In our evaporator a loose glass slide stands before each window and takes the metal vapour in its place. I need the holder for one slide, 40 a year.

- The slide is 50 x 50 x 1 mm and weighs 6 g. It stands upright, centred on the window's axis, so its lower edge is 25 mm below that axis.
- The holder is fixed inside a vertical steel liner tube of 136 mm bore, whose axis the window's axis crosses at right angles. The liner has a 36 mm round hole on the window's axis, and the holder must not narrow that view.
- After every run a gloved hand pulls the coated slide up and drops in a new one.

Inside is high vacuum, with a boat at up to 1,500 °C on the liner's axis, 36 mm below the window's. Holder and liner are bead-blasted together about every 50 runs. No press tools, please.

The slide only has to stand still and come out easily, so nothing grips it. The holder is a shallow channel with a ledge, laser-cut from 0.8 mm sheet in 304 stainless and bent on the brake. It can be welded to the steel liner and stands heat and blasting.

- **Sides:** the channel is 54 mm wide, 52.4 inside, which leaves the slide 1.2 mm on each side. Its 5 mm sides end on the liner's curved bore, where they are welded.
- **Ledge:** 30 mm wide, its top 25 mm below the axis. The bore stops the slide's edges about 5 mm from the channel's back. The ledge reaches further out than that, so the slide cannot slip off.
- **Opening:** 36 mm wide with a round lower end, like the liner's hole, and open at the top. The back ends 19.8 mm above the axis, so 5 mm of glass stands free for the fingers.

The model, in FreeCAD:

```python
"""Glass cradle."""

import math
import FreeCAD as App
import Part
from FreeCAD import Vector

LINER_HOLE = 36
COVER_GLASS = 50
CRADLE_W, CRADLE_H, CRADLE_T, CRADLE_R, CRADLE_SIDE, LEDGE_W, LEDGE_L = 54, 44, 0.8, 0.8, 5, 30, 7.5
CRADLE_FOOT, CRADLE_CORNER = CRADLE_R - COVER_GLASS / 2, CRADLE_R + CRADLE_T


def cradle_window():
    """The cradle's opening. It is open at the top, where the fingers take the glass."""
    r = LINER_HOLE / 2
    arc = Part.Arc(Vector(-r, 0, 0), Vector(0, -r, 0), Vector(r, 0, 0)).toShape()
    sides = Part.makePolygon([Vector(r, 0, 0), Vector(r, CRADLE_H, 0), Vector(-r, CRADLE_H, 0), Vector(-r, 0, 0)])
    return Part.Face(Part.Wire([arc] + sides.Edges))


def round_bottom(box, radius):
    """Round the two bottom edges that run along y."""
    bottom = box.BoundBox.ZMin
    edges = [e for e in box.Edges
             if abs(e.CenterOfMass.z - bottom) < 0.01 and abs(e.CenterOfMass.x) > 1]
    return box.makeFillet(radius, edges)


def make_ledge():
    x = -LEDGE_W / 2
    outside = CRADLE_FOOT - CRADLE_CORNER
    inside = outside + CRADLE_T

    def corner(radius):
        d = radius * math.sqrt(0.5)
        return Part.Arc(
            Vector(x, CRADLE_FOOT - radius, CRADLE_CORNER),
            Vector(x, CRADLE_FOOT - d, CRADLE_CORNER - d),
            Vector(x, CRADLE_FOOT, CRADLE_CORNER - radius),
        ).toShape()

    profile = Part.Wire([
        Part.makeLine(Vector(x, outside, LEDGE_L), Vector(x, outside, CRADLE_CORNER)),
        corner(CRADLE_CORNER),
        Part.makeLine(Vector(x, CRADLE_FOOT, 0), Vector(x, CRADLE_FOOT, CRADLE_T)),
        corner(CRADLE_R),
        Part.makeLine(Vector(x, inside, CRADLE_CORNER), Vector(x, inside, LEDGE_L)),
        Part.makeLine(Vector(x, inside, LEDGE_L), Vector(x, outside, LEDGE_L)),
    ])
    return Part.Face(profile).extrude(Vector(LEDGE_W, 0, 0))


def make_glass_cradle():  # its origin lies on the window's axis; its sides point along z, to the liner
    outer = Part.makeBox(CRADLE_W, CRADLE_H, CRADLE_SIDE, Vector(-CRADLE_W / 2, CRADLE_FOOT, 0))
    inner_w = CRADLE_W - 2 * CRADLE_T
    inner = Part.makeBox(inner_w, CRADLE_H + 2, CRADLE_SIDE, Vector(-inner_w / 2, CRADLE_FOOT - 1, CRADLE_T))
    channel = round_bottom(outer, CRADLE_CORNER).cut(round_bottom(inner, CRADLE_R))
    cradle = channel.fuse(make_ledge()).removeSplitter()  # the glass stands on this ledge
    return cradle.cut(cradle_window().extrude(Vector(0, 0, CRADLE_T))).removeSplitter()


result = make_glass_cradle()
Part.show(result)
```
